Job: hold the thrust bearings of a ball screw in a motion platform's leg, and carry the leg's tube. Six a machine, 30 a year, in a dusty hall.

Datum: the screw's axis on the belt housing's deck. The deck has a round pilot of 215.9 mm, 3 mm high, and M10 threads at ±94, ±94 mm. A small cable splitter stands on the deck from X 121, with the motor beyond it.

Two 32207 bearings (72 mm outside, 24.25 wide) sit face to face, the upper cup's top 5 mm under your upper face. That face is 114 mm above the deck. A bearing cap lies on it over a 1 mm shim, its 6 mm spigot on the upper cup, with eight M8 on a 104 mm circle, first at 22.5°; the tube's collar has six M10 on 190 mm, first at 15°. Below the bearings come a 52 mm locknut and a 62 × 8 shaft seal, whose lower face is 39 mm above the deck.

The screw pushes and pulls with up to 51 kN. The bearings need grease from outside.

Force enters at the middle and leaves at four corners, so the housing is a box with a hub and ribs, milled from 6061. At 30 a year a casting pattern would not pay, and the bores would need milling anyway.

The box is 226 mm square with 5 mm walls, 216 mm apart inside, which fit the deck's pilot. The roof is 16 mm thick, so the M10 collar threads are 1.6 diameters long. An 86 mm hub hangs from it, tied to the walls by four 12 mm ribs as deep as itself. The first M8 at 22.5° keeps the cap's threads clear of the ribs.

A push lands on the step between the 72 and 62 mm bores: 51 kN on 1,050 mm² is 49 MPa. A pull goes to four long M10 screws, sunk in the corners, at 12.8 kN each.

Both bores and the upper face are cut in one set-up, so screw and tube stand in line. The grease way runs through a rib to the gap between the cups.

CAD program (CadQuery, mm):

```python
"""Thrust housing."""

import cadquery as cq

SIDES = (1, -1)
FIT = 0.1  # off a pilot's diameter
BREAK = 1  # lead-in chamfers
CLEAR = {4: 4.5, 5: 5.5, 6: 6.6, 8: 9, 10: 11, 12: 13.5}
SINK = {6: 11, 8: 15, 10: 18, 12: 20}
DECK_Z = 222
THRUST_TOP = 336
BOX_HALF = 113
BOX_R = 16
PILLAR_AT = 94
PILLARS = [(x * PILLAR_AT, y * PILLAR_AT) for x in SIDES for y in SIDES]
POCKET_R = 11
FLOOR_R = 4
THRUST_WALL, THRUST_ROOF, THRUST_HUB, THRUST_BOSS, THRUST_SINK = 5, 16, 86, 10, 14
THRUST_RIB, HUB_Z = 12, 260  # four ribs, as deep as the hub, tie it to the walls
THRUST_H = THRUST_TOP - DECK_Z
TAPER = (35, 72, 24.25, 23, 19)  # 32207: bore, outside, width, cone, cup
CAP_SPIGOT = 6
CAP_BOLTS = (104, 8, 22.5)  # circle, number and first angle
SHIM_T = 1
CAP_Z = THRUST_TOP + SHIM_T
TAPER_MID = CAP_Z - CAP_SPIGOT - TAPER[2]
TAPER_DEEP = THRUST_TOP - TAPER_MID + TAPER[2]
SEAL_D = 62
COLLAR_BOLTS = (190, 6, 15)
NIPPLE_D = 8
NIPPLE_TAP = 7


def cutter_round(room):
    """A pocket with the corners that an end mill leaves."""

    def is_corner(edge):
        # the bosses' own rounds begin level with the pillars
        c = edge.Center()
        return abs(max(abs(c.x), abs(c.y)) - PILLAR_AT) > FIT

    return room.edges("|Z").filter(is_corner).fillet(POCKET_R)


def thrust_room(depth):
    inner, pad = BOX_HALF - THRUST_WALL, BOX_HALF - PILLAR_AT + THRUST_BOSS
    bosses = (
        cq.Workplane("XY")
        .rarray(2 * BOX_HALF, 2 * BOX_HALF, 2, 2)
        .rect(2 * pad, 2 * pad)
        .extrude(depth)
        .edges("|Z")
        .fillet(THRUST_BOSS)
    )
    return cq.Workplane("XY").rect(2 * inner, 2 * inner).extrude(depth).cut(bosses)


def thrust_cells(depth):
    """The four pockets between the hub, its ribs and the walls."""
    cells = (
        thrust_room(depth)
        .cut(cq.Workplane("XY").circle(THRUST_HUB / 2).extrude(depth))
        .cut(cq.Workplane("XY").rect(2 * BOX_HALF, THRUST_RIB).extrude(depth))
        .cut(cq.Workplane("XY").rect(THRUST_RIB, 2 * BOX_HALF).extrude(depth))
    )
    return cutter_round(cells).faces(">Z").edges().fillet(FLOOR_R)


roof, floor, hub = THRUST_H - THRUST_ROOF, THRUST_H - TAPER_DEEP, HUB_Z - DECK_Z

bore = (
    cq.Workplane("XZ")
    .polyline([
        (0, hub),
        (SEAL_D / 2 + BREAK, hub),
        (SEAL_D / 2, hub + BREAK),
        (SEAL_D / 2, floor),
        (TAPER[1] / 2, floor),
        (TAPER[1] / 2, THRUST_H - BREAK),
        (TAPER[1] / 2 + BREAK, THRUST_H),
        (0, THRUST_H),
    ])
    .close()
    .revolve(360, (0, 0, 0), (0, 1, 0))
)

part = (
    cq.Workplane("XY")
    .rect(2 * BOX_HALF, 2 * BOX_HALF)
    .extrude(THRUST_H)
    .edges("|Z")
    .fillet(BOX_R)
    .cut(thrust_cells(roof))
    .cut(cutter_round(thrust_room(hub)))
    .cut(bore)
)

top = cq.Workplane("XY", origin=(0, 0, THRUST_H))
for (circle, count, first), d in ((COLLAR_BOLTS, 10), (CAP_BOLTS, 8)):
    part = part.copyWorkplane(top).polarArray(circle / 2, first, 360, count).hole(d)
part = part.copyWorkplane(top).pushPoints(PILLARS).cboreHole(CLEAR[10], SINK[10], THRUST_SINK)

# grease drilling, through a rib, to the gap between the cups
part = part.copyWorkplane(
    cq.Workplane("ZY", origin=(-BOX_HALF, 0, TAPER_MID - DECK_Z))
).cboreHole(NIPPLE_D - 1, NIPPLE_D, NIPPLE_TAP, depth=BOX_HALF - TAPER[1] / 2 + 1)

result = part
```
